The robot's arms don't move; its hands appear to hold the screen. I need the left one, 100 a year, white and pleasant to look at from close by.

Take the centre of the wrist joint as datum. The forearm ends there in an oval 46 wide and 50 high, with a level bore pointing back, 28 mm across and 22 deep. A 2.9 mm screw, 13 long, comes up from below, 11 mm behind the joint; its head sits 19 below the joint's centre.

The screen's lower left corner is 88 mm ahead, 10 below and 7.5 further out at its front face; the rear edge there is 63 ahead and 15 below. The screen leans back 10 degrees. The hand should seem to cradle that corner but must not touch or carry it. Visitors will grab the fingers.

Five curved fingers round a corner can't be drawn from a simple mould, and 100 a year wouldn't pay for a complicated one. So the hand is sintered in one piece from PA12, which is tough enough for thin fingers that get pulled, then smoothed and painted.

Four fingers run forward under the screen's lower edge and curl inward; the thumb lies behind. All stay clear, so no load from the screen enters the hand. The four fingers are solid and 14 to 18 mm thick, the thumb up to 24, all closed by round tips.

The palm ends in an oval of 44 × 48, 1 mm inside the forearm's all round, which turns any mismatch into an even step. Behind it a spigot of 27.7 mm, 21 long, enters the 28 mm bore, with a chamfer to start it. One blind pilot hole from below takes the screw, which holds the hand in and stops it turning.

The part in CadQuery (millimetres):

```python
"""Left hand, drawn as the right one and mirrored at the end.

The origin is on the floor under the robot's base; x points back, z up, and the robot's left is -y.
The brief's datum, the centre of the left wrist joint, lies at (-178, -224, 999).
"""

import math
import cadquery as cq

WRIST_X, WRIST_Y, WRIST_Z = -178, 224, 999
PALM_ROWS = [(-234, 220, 16, 979, 4), (-230, 220, 26, 980, 9), (-218, 221, 30, 985, 14), (-200, 223, 27, 993, 21), (-186, 224, 23, 998, 24), (WRIST_X, WRIST_Y, 22, WRIST_Z, 24)]
FINGERS = [[(-206, 236, 988, 8), (-228, 240, 980, 9), (-249, 237, 974, 8), (-268, 222, 974, 7.5), (-279, 204, 979, 7)],  # along each: x, y, z, radius
           [(-208, 225, 986, 8), (-228, 224, 978, 9), (-246, 218, 973, 8), (-264, 203, 973, 8), (-279, 184, 980, 7)],
           [(-208, 215, 986, 8), (-225, 209, 978, 9), (-241, 200, 973, 8), (-259, 184, 973, 8), (-277, 165, 980, 7)],
           [(-203, 210, 990, 8), (-217, 197, 981, 8.5), (-231, 184, 974, 8), (-246, 169, 973, 7.5), (-262, 154, 976, 7)],
           [(-186, 226, 1004, 11), (-199, 228, 1007, 12), (-211, 229, 1006, 10.5), (-221, 228, 1003, 9), (-229, 227, 1000, 8)]]  # index to little finger, then the thumb
PILOT = {2.2: 1.7, 2.9: 2.3}
WRIST_D = 28
WRIST_L = 22
WRIST_SCREW = (-167, 980)


def sin(angle):
    return math.sin(math.radians(angle))


def cos(angle):
    return math.cos(math.radians(angle))


def eased(rows, count, crowd=0):
    """So many rows on curves that pass through the given ones and never overshoot them; crowd draws them toward the ends."""
    steps = [math.hypot(b[0] - a[0], max(abs(v - u) for u, v in zip(a[1:], b[1:]))) for a, b in zip(rows, rows[1:])]
    rates = [[(v - u) / h for u, v in zip(a, b)] for a, b, h in zip(rows, rows[1:], steps)]
    slopes = [rates[0], *([2 * p * q / (p + q) if p * q > 0 else 0 for p, q in zip(a, b)] for a, b in zip(rates, rates[1:])), rates[-1]]
    out = []
    for i in range(count):
        share = i / (count - 1)
        s, k = sum(steps) * (share - crowd * math.sin(2 * math.pi * share) / (2 * math.pi)), 0
        while k < len(steps) - 1 and s > steps[k]:
            s, k = s - steps[k], k + 1
        t, h = s / steps[k], steps[k]
        out.append([(1 + 2 * t) * (1 - t) ** 2 * a + t * (1 - t) ** 2 * h * p + t * t * (3 - 2 * t) * b + t * t * (t - 1) * h * q
                    for a, b, p, q in zip(rows[k], rows[k + 1], slopes[k], slopes[k + 1])])
    return out


def limb_rings(rows, count, crowd=0, points=16):
    """Oval sections across x; each row gives x, then centre and half width along y, then the same along z."""
    return [[cq.Vector(x, y + a * cos(360 * k / points), z + b * sin(360 * k / points)) for k in range(points)]
            for x, y, a, z, b in eased(rows, count, crowd)]


def skin(rings):
    """A smooth solid through the sections."""
    middle, knots = rings[len(rings) // 2], [0]
    for a, b in zip(middle, middle[1:] + middle[:1]):
        knots.append(knots[-1] + (b - a).Length)
    return cq.Solid.makeLoft([cq.Wire.assembleEdges([cq.Edge.makeSpline(ring, periodic=True, parameters=knots)]) for ring in rings])


def finger_rings(joints):
    """Round sections along a finger, closed by a ball at its tip."""
    rows = eased(joints, 7)
    centres = [cq.Vector(*row[:3]) for row in rows]
    ways = [(centres[min(k + 1, 6)] - centres[max(k - 1, 0)]).normalized() for k in range(7)]
    spots = list(zip(centres, ways, (row[3] for row in rows)))
    spots += [(centres[-1] + ways[-1] * (rows[-1][3] * sin(a)), ways[-1], rows[-1][3] * cos(a)) for a in (30, 55, 76)]
    frames = [(cq.Plane(c, cq.Vector(0, 0, 1).cross(way), way), r) for c, way, r in spots]
    return [[frame.toWorldCoords((r * sin(45 * k), -r * cos(45 * k), 0)) for k in range(8)] for frame, r in frames]


def make_right_hand():
    hand = cq.Workplane(obj=skin(limb_rings(PALM_ROWS, 12, 0.5)))
    for joints in FINGERS:
        hand = hand.union(skin(finger_rings(joints)))
    wrist = (
        cq.Workplane("YZ", origin=(WRIST_X, WRIST_Y, WRIST_Z))
        .circle(WRIST_D / 2 - 0.15)
        .extrude(WRIST_L - 1)
        .faces(">X")
        .chamfer(1)
    )
    screw = (
        cq.Workplane("XY", origin=(WRIST_SCREW[0], WRIST_Y, WRIST_SCREW[1]))
        .circle(PILOT[2.9] / 2)
        .extrude(15, both=True)
    )
    return hand.union(wrist).cut(screw)


result = make_right_hand().mirror("XZ")
```
